This part closes the underside of a 5 kg bench pump and lets cooling air in.

Take x from the case's left end, seen from behind, and y from its back. The case's underside measures 280 × 215.8 mm outside. Flanges up to 24 mm wide, turned in along its back and front, carry the plate, and the opening lies between them. The case has M4 threads at x = 13 and 267, y = 13 and 202.8. Rubber feet, 20 mm across and 12 mm high, go under the same four points and carry the weight.

Up to 18 W is lost inside, in rooms up to 35 °C. Mains parts stand above the area x < 150, y < 60, so keep openings out of it, and keep them too narrow for a finger. An earth lead with an M4 ring ends near (45, 100).

The part must come off for service, stay within the case's outline and weigh less than 0.5 kg. Quantity: 400 a year.

The mass limit settles the material. A 277 × 212.8 × 2 mm plate weighs about 0.31 kg in aluminium and 0.91 kg in steel. I use 5052 sheet, laser cut and left flat.

The edge stands 1.5 mm inside the case all round, so it never projects, and its corners have a 3 mm radius. Four 4.5 mm holes match the M4 threads with room for small errors between plate and case.

Air enters through fourteen slots of 30 × 2 mm, about 830 mm² in total. They form two groups of seven, centred on x = 170 and x = 225, and both lie outside the mains area. At 2 mm wide they keep fingers out.

A 4 mm hole at (45, 100) takes a pressed stud for the earth lead.

The part in CadQuery (millimetres):

```python
"""Base."""

from math import radians, tan
import cadquery as cq

LENGTH, DEPTH, FOOT_H, PLATE_T = 280, 222, 12, 2
BOTTOM = FOOT_H + PLATE_T
DECK, DECK_W = BOTTOM + 76, 131
RISER_H, RISER_LEAN, SHELF_SLOPE, NOSE_LEAN = 34, 18, 9, 12
RISER_FOOT = (DECK_W + RISER_H * tan(radians(RISER_LEAN)), DECK - RISER_H)
NOSE = (DEPTH, RISER_FOOT[1] - (DEPTH - RISER_FOOT[0]) * tan(radians(SHELF_SLOPE)))
CHIN = (DEPTH - (NOSE[1] - BOTTOM) * tan(radians(NOSE_LEAN)), BOTTOM)
FOOT_INSET = 13
BASE_INSET = 1.5
FEET = [(x, y) for x in (FOOT_INSET, LENGTH - FOOT_INSET) for y in (FOOT_INSET, CHIN[0] - FOOT_INSET)]
VENT, VENTS = (30, 2), [(x, y + 8 * k) for x, y in ((170, 36), (225, 124)) for k in range(7)]  # air inlets, clear of the mains parts
BASE_EARTH = (45, 100)
STUD_D = 4
M4_CLEAR = 4.5

base = (
    cq.Workplane("XY", origin=(LENGTH / 2, CHIN[0] / 2, 0))
    .box(LENGTH - 2 * BASE_INSET, CHIN[0] - 2 * BASE_INSET, PLATE_T, centered=(True, True, False))
    .edges("|Z")
    .fillet(3)
    .faces(">Z")
    .workplane(origin=(0, 0, 0))
    .pushPoints(FEET)
    .hole(M4_CLEAR)
    .pushPoints(VENTS)
    .slot2D(*VENT)
    .cutThruAll()
    .pushPoints([BASE_EARTH])
    .hole(STUD_D)
)

result = base
```
